Design the supports that carry a weight bench's seat pad on either side of its central tube. Distances are ahead of the seat's hinge and out from the tube's centreline.
- The tube is 50.8 mm wide and 38.1 mm high with a 2 mm wall. The supports reach out from its sides. The pad's flat board lies on the tube's top face and on the supports.
- On each side, two M8 bolts go up into the board, 87 and 237 mm ahead and 76 mm out.
- Under one of the supports a 6.35 mm thick notched plate is welded on edge, 41 mm out, from 180 to 260 mm ahead. It pushes up with as much as 8.8 kN, when the whole load is on the seat's front edge.
- The pad presses down with up to 2.25 kN a side.
- Both sides use the same part: 4,000 a year.

A flat plate is strong enough in itself, laser cut from 6.35 mm S235 and welded along the tube. Three ribs of the same plate stand under it, to spare the tube's wall. It measures 210 x 70 mm with 5 mm corners. The length covers both bolts, 150 mm apart, with 30 mm beyond each, and reaches past the notched plate's front end.

The bolts sit 50.6 mm out from the tube's side. The 70 mm width leaves 19 mm outside them. Holes of 9 mm give the M8 bolts some play to find their nuts in the board.

The notched plate's push is the harder load. It acts 16 mm from the tube's side, so it bends the plate with 8,800 x 16 = 141 Nm. The notched plate is 80 mm long, and its push spreads to about 100 mm at the tube's side. Without ribs, that would give some 210 MPa in the plate, below 235 but not by much.

The tube's wall alone would not hold this push. 141 Nm over 100 mm is 1,410 Nmm on each millimetre. The 2 mm top and side walls that meet there, of the same steel, yield right through at 2 x 235 x 2²/4 = 470 Nmm, a third of that. So two of the ribs stand near the ends of the notched plate, 187 and 252 mm ahead. They fill the 12.6 mm between the notched plate and the tube's side, reach 31.75 mm down to the level of the tube's underside, and are welded to support, notched plate and tube. The moment then goes into the tube's top and bottom walls, some 30 mm apart, with 141 / 0.03 = 4.7 kN, shared by the two ribs.

The pad's load is also too much for the wall alone. At the bolts, 2,250 x 50.6 = 114 Nm, which over the support's 210 mm is 542 Nmm on each millimetre, against 470. A third rib of the same size, 72 mm ahead, helps here and lets one part serve both sides. Turned half round for the other side, the support has its ribs 72, 137 and 252 mm ahead, and its holes, symmetrical end to end, still meet the bolts. On either side, each bolt has a rib 15 mm from it along the tube. The three ribs share 114 / 0.03 = 3.8 kN, with at most about half of it in one. Beyond their ends, 38 mm from the bolts, the plate bends with 2,250 x 38 = 86 Nm. Even if only half its length carried this, it would see some 120 MPa.

The model, in CadQuery, has the plate with its three ribs:

```python
"""Seat wing, about its middle, with its plate's underside at z = 0 and its ribs below.

X points to the rear and Y away from the tube, as on the notched plate's side; the other wing is turned half round.
WING_X and SEAT_BOLTS are measured from the hinge, negative ahead of it, and SEAT_BOLT_Y from the tube's centreline.
"""

import cadquery as cq

DEEP = 50.8
THICK = 6.35
M8_HOLE = 9
WING_L, WING_W, WING_X, SEAT_BOLT_Y = 210, 70, -162, 76
SEAT_BOLTS = WING_X - 75, WING_X + 75
SEAT_TUBE_H = 38.1
SECTOR_Y = 38  # from the tube's centreline to the notched plate's near face
RIBS = -90, -25, 90  # the first two meet the notched plate; turned half round, the three suit the other side
RIB_L, RIB_H = SECTOR_Y - DEEP / 2, SEAT_TUBE_H - THICK  # out to the notched plate, and down to the tube's underside
corner = 5
holes = [(x - WING_X, SEAT_BOLT_Y - (DEEP + WING_W) / 2) for x in SEAT_BOLTS]

ribs = (
    cq.Workplane("XY")
    .pushPoints([(x, (RIB_L - WING_W) / 2) for x in RIBS])
    .rect(THICK, RIB_L)
    .extrude(-RIB_H)
)

result = (
    cq.Workplane("XY")
    .rect(WING_L, WING_W)
    .extrude(THICK)
    .edges("|Z")
    .fillet(corner)
    .faces(">Z")
    .workplane(origin=(0, 0, THICK))
    .pushPoints(holes)
    .hole(M8_HOLE)
    .union(ribs)
)
```
